This guard encloses the two hot elements of an indoor, wall-mounted braking resistor, above its terminal box; 2,000 a year. In mm: x from the centreline, y from the wall, z from the box's foot.

- Back plate: 190 wide on the wall, its raised middle 142.2; M5 nut heads 143.4 across at y 17, z 104, 326, 548. Cover its top shelf, z 568.8, within 0.5.
- Element brackets: M6 nut heads 141.3 across at y 98, z 104, 548.
- Terminal box: 102 wide, top z 81, front y 100; runners to x ±59, y 60 to 85, underside z 83.8. Cable tugs press it 100 N up or down against the guard.
- Live parts reach x ±57, y 150; clear them by 8.
- Front sign: 3 mm rivet, x 0, z 108.
- IP20; air only through right side and underside, 33 cm² each way.
- Limits: 210 °C, 2.1 kg, y 200, z 640.
- Removable forwards, wires untouched.

Air may pass only below and on the right, so the other faces of this folded shell have no vents. It is galvanised steel, turret punched and press-braked. At 0.8 mm it weighs about 1.6 kg; 1.2 mm would weigh 2.4 kg, over the limit.

- Vents: 25 slots of 29 x 6 mm below give 43.5 cm²; 156 on the right give 271 cm². IP20 allows 12.5 mm.
- End flaps: their rims close most of each side seam. Bolt tabs pass the bracket nuts with 0.25 mm a side.
- Notch: 104 mm wide and open at the rear, it lets the guard slide off past the box. The flap runs under the runners and over the box's sides, 1 mm clear, against cable tugs.
- Long corners: the sides are 170 mm deep on a 145 mm front, so each corner is bumped in two half bends.

A miss: bend reliefs of about 7 mm leave the four front corners open.

The part in CadQuery (millimetres):

```python
"""Cover. One blank: the front, two sides, and two end flaps whose tabs are bolted to the sides.

The origin is on the wall at the cover's mid-height, 326 above the box's foot; y runs into the wall, so the front is at y = -178.
"""

import cadquery as cq

HEIGHT = 570
DEPTH = 178
T = 0.8
CASE_W, CASE_H, SIDE_H = 145, 488, 480
CASE_Z = HEIGHT - CASE_H / 2
COVER_R, COVER_REAR = 2.4, -8  # each long front corner is two half bends, drawn as one radius
FLAP_W, CORNER = 132, 7  # root of the end flaps, open corner relief
RIM_H, RIM_REAR, LIP_H = 10, -30, 3.4  # the flaps' rims lie inside the sides
TAB_W, TAB_H = 36, 32  # each rim has a tab for its side bolt
SCREW_PITCH, SCREW_Y, BOLT_Y = 222, -17, -98
INSIDE_W = CASE_W - 2 * T
SCREW_HOLE = 6.6
BOLT_HOLE = 7
VENT_L, VENT_W, VENT_PITCH, VENT_ROW = 29, 6, 33, 20
SIDE_VENT_Y, END_VENT_Z, FLOOR_VENT_Y = -100, 220, -136
SIDE_VENTS = [((SIDE_VENT_Y, 0), (VENT_PITCH, VENT_ROW), (4 - k, 21 - k)) for k in (0, 1)]
SIDE_VENTS += [((SIDE_VENT_Y, s * END_VENT_Z), (3 * VENT_PITCH, VENT_ROW / 2), (2, 3)) for s in (-1, 1)]
FLOOR_VENTS = [((0, FLOOR_VENT_Y), (VENT_PITCH, VENT_ROW), (4 - k, 4 - k)) for k in (0, 1)]
BOX_GAP = 1
BOX_W = 102
RUNNER_FRONT = -85
NOTCH_Y = RUNNER_FRONT - BOX_GAP  # from here forward the flap lies over the box's sides and roof
SIGN_HOLE, SIGN_RIVET_Z = 3.1, 108


def folded(plane, width, leg, radius, t=T):
    """Section of a sheet bent to a U: its web lies outside on the plane's x axis, its legs point along y."""
    a = width / 2
    return (
        cq.Workplane(plane)
        .moveTo(-a, leg)
        .lineTo(-a, radius)
        .tangentArcPoint((radius - a, 0), relative=False)
        .lineTo(a - radius, 0)
        .tangentArcPoint((a, radius), relative=False)
        .lineTo(a, leg)
        .lineTo(a - t, leg)
        .lineTo(a - t, radius)
        .tangentArcPoint((a - radius, t), relative=False)
        .lineTo(radius - a, t)
        .tangentArcPoint((t - a, radius), relative=False)
        .lineTo(t - a, leg)
        .close()
    )


def vents(workplane, grids, depth):
    slots = cq.Workplane()
    for centre, pitch, count in grids:
        slots = slots.add(
            workplane.center(*centre).rarray(*pitch, *count).rect(VENT_L, VENT_W).extrude(depth, combine=False)
        )
    return slots.combine()


w, h, outer = CASE_W / 2, CASE_H / 2, COVER_R + T

# end flaps with their rims and tabs
rim_plane = cq.Plane(origin=(0, COVER_REAR, h), xDir=(-1, 0, 0), normal=(0, -1, 0))
tab_plane = cq.Plane(origin=(0, BOLT_Y + TAB_W / 2, h), xDir=(-1, 0, 0), normal=(0, -1, 0))
cover = (
    folded(rim_plane, INSIDE_W, RIM_H, outer)
    .extrude(DEPTH + COVER_REAR - CORNER)
    .union(folded(tab_plane, INSIDE_W, TAB_H, outer).extrude(TAB_W))
)
# the rims clear the back plate
cover = cover.cut(
    cq.Workplane("XY", origin=(0, 0, h - LIP_H - RIM_H)).box(
        CASE_W, -2 * RIM_REAR, RIM_H, centered=(True, True, False)
    )
)
cover = cover.mirror("XY", union=True)

# front and sides
side_plane = cq.Plane(origin=(0, -DEPTH, 0), xDir=(1, 0, 0), normal=(0, 0, 1))
cover = cover.union(folded(side_plane, CASE_W, DEPTH + COVER_REAR, outer).extrude(SIDE_H / 2, both=True))

# open corners, and the bends from the front to the end flaps
for z in (h, -h):
    cover = cover.cut(cq.Workplane("XY", origin=(0, -DEPTH, z)).box(CASE_W, 2 * CORNER, 2 * CORNER))
end_plane = cq.Plane(origin=(0, -DEPTH, 0), xDir=(0, 0, 1), normal=(-1, 0, 0))
cover = cover.union(folded(end_plane, CASE_H, CORNER, outer).extrude(FLAP_W / 2, both=True))

# notch round the terminal box and air inlet
floor = cq.Workplane("XY", origin=(0, 0, -h))
cover = cover.cut(floor.rect(BOX_W + 2 * BOX_GAP, -2 * NOTCH_Y).extrude(T, combine=False))
cover = cover.cut(vents(floor, FLOOR_VENTS, T))
cover = cover.cut(vents(cq.Workplane("YZ", origin=(w, 0, 0)), SIDE_VENTS, -T))

# screw and bolt holes through both sides
cover = cover.cut(
    cq.Workplane("YZ")
    .pushPoints([(SCREW_Y, k * SCREW_PITCH) for k in (-1, 0, 1)])
    .circle(SCREW_HOLE / 2)
    .extrude(w, both=True)
)
cover = cover.cut(
    cq.Workplane("YZ")
    .pushPoints([(BOLT_Y, k * SCREW_PITCH) for k in (-1, 1)])
    .circle(BOLT_HOLE / 2)
    .extrude(w, both=True)
)

# sign rivet hole in the front
cover = cover.cut(
    cq.Workplane("XZ", origin=(0, -DEPTH, 0))
    .center(0, SIGN_RIVET_Z - CASE_Z)
    .circle(SIGN_HOLE / 2)
    .extrude(-T)
)

result = cover
```
